Lifting propeller for a toy quadcopter, turning clockwise seen from above. The datum is the motor's top face, on the shaft axis.

- Shaft: plain, 1 mm across, ending 5 mm above the datum.
- Motor mount: its top is 1 mm above the datum. A thin fork must fit between mount and propeller, to prise the propeller off at home.
- Surroundings: a round opening with 45.7 mm free across.
- Lift: about 20 g in hover and 25 g at 34,000 rpm.
- Children's fingers may touch the blades, so no sharp edges.
- 200,000 a year.

A diameter of 42 mm leaves 1.85 mm at the tightest point of the opening. The two blades are widest, 7.6 mm, at 13 mm radius. Their pitch falls from 30 degrees near the hub to 14 at the tip. Whether that gives 25 g at 34,000 rpm is an estimate to be tested.

Polypropylene bends on impact, and injection moulding forms hub and blades in one shot. Measured along the shaft, blades are 0.95 mm thick in the middle and 0.8 mm where the rounding of their edges begins, which is 0.82 to 0.92 mm and 0.69 to 0.78 mm square to the blade; this costs some efficiency but is meant to spare fingers. The edges are round over their whole thickness, to a radius of 0.3 to 0.4 mm, because square ones would have corners as keen as about 60 degrees. The tip closes in a like round, down to a flat 0.2 mm high.

At 34,000 rpm each blade pulls on the hub with about 13.5 N. Over some 1.9 mm² at the root that is 7 MPa, well below the material's 30 MPa or so.

The hub has a blind 0.97 mm bore, 2.8 mm deep, for a press fit. With the shaft at its bottom, the hub stands 1.2 mm above the mount, which is the fork's gap.

The part in CadQuery (millimetres):

```python
"""Propeller CW. The origin is the middle of the hub's underside, 2.2 mm above the motor's top face; MOTOR_Z, MOTOR_TOP and HUB_Z are heights in the whole quadcopter."""

import math
import cadquery as cq

HUB_PRESS = 0.03  # on the diameter; the bore comes off a ground pin
MOTOR_L = 18
MOTOR_Z = 3.5
SHAFT_D, SHAFT_OUT = 1, 5
MOTOR_TOP = MOTOR_Z + MOTOR_L
HUB_D, HUB_Z, HUB_H = 3.6, 23.7, 3.9  # 1.2 clear of the motor mount, for the fork that prises it off
HUB_BORE_DEPTH = MOTOR_TOP + SHAFT_OUT - HUB_Z
BLADE_Z = 1.8
BLADE_T, BLADE_EDGE = 0.95, 0.8  # thicker than a sharp blade
# radius, width in plan, pitch angle; near the tip also the thickness at the edges and the depth of their rounding
BLADE = [(1, 2, 20), (3, 3, 28), (5, 4.4, 30), (7, 5.8, 28), (9, 6.8, 25), (11, 7.4, 22), (13, 7.6, 20), (15.5, 7.5, 18),
         (18, 6.4, 16), (19.5, 5, 15, 0.8, 0.45), (20.5, 3.4, 14, 0.8, 0.65), (20.8, 2.5, 14, 0.65, 0.55), (21, 1.8, 14, 0.2, 0.1)]


def tan(angle):
    return math.tan(math.radians(angle))


def blade_section(hand, radius, width, angle, edge=BLADE_EDGE, depth=BLADE_EDGE / 2):
    """A cambered section with round edges, which spare fingers; the leading edge is the higher one."""
    slope = cq.Vector(0, 1, hand * tan(angle))
    along = slope.normalized()
    # half axes of the rounding, along the blade and square to it
    out, up = along * depth, cq.Vector(0, -along.z, along.y) * (along.y * edge / 2)
    middle, centre = cq.Vector(radius, 0, BLADE_Z), slope * (width / 2 - math.hypot(out.y, up.y))
    camber, half = 0.03 * width, BLADE_T / 2 * edge / BLADE_EDGE
    # four control points, the middle two 4/3 out, draw half an ellipse to within 2 %
    left, right = [[middle + (centre + up * u + out * v) * side for u, v in ((1, 0), (1, 4 / 3), (-1, 4 / 3), (-1, 0))] for side in (1, -1)]
    top = [right[-1], middle + cq.Vector(0, 0, camber + half), left[0]]
    under = [left[-1], middle + cq.Vector(0, 0, camber - half), right[0]]
    return cq.Wire.assembleEdges([cq.Edge.makeSpline(top, parameters=[0, 1, 2]), cq.Edge.makeBezier(left),
                                  cq.Edge.makeSpline(under, parameters=[0, 1, 2]), cq.Edge.makeBezier(right)])


hand = -1

blade = cq.Workplane(obj=cq.Solid.makeLoft([blade_section(hand, *row) for row in BLADE]))
bore = cq.Workplane("XY").circle((SHAFT_D - HUB_PRESS) / 2).extrude(HUB_BORE_DEPTH)
lead_in = cq.Workplane(obj=cq.Solid.makeCone(SHAFT_D / 2 + 0.3, SHAFT_D / 2 - 0.1, 0.4))

prop = (
    cq.Workplane("XY")
    .circle(HUB_D / 2)
    .extrude(HUB_H)
    .faces(">Z")
    .edges()
    .fillet(0.5)
    .rotate((0, 0, 0), (0, 0, 1), 90)
    .union(blade)
    .union(blade.rotate((0, 0, 0), (0, 0, 1), 180))
    .cut(bore)
    .cut(lead_in)
)

result = prop
```
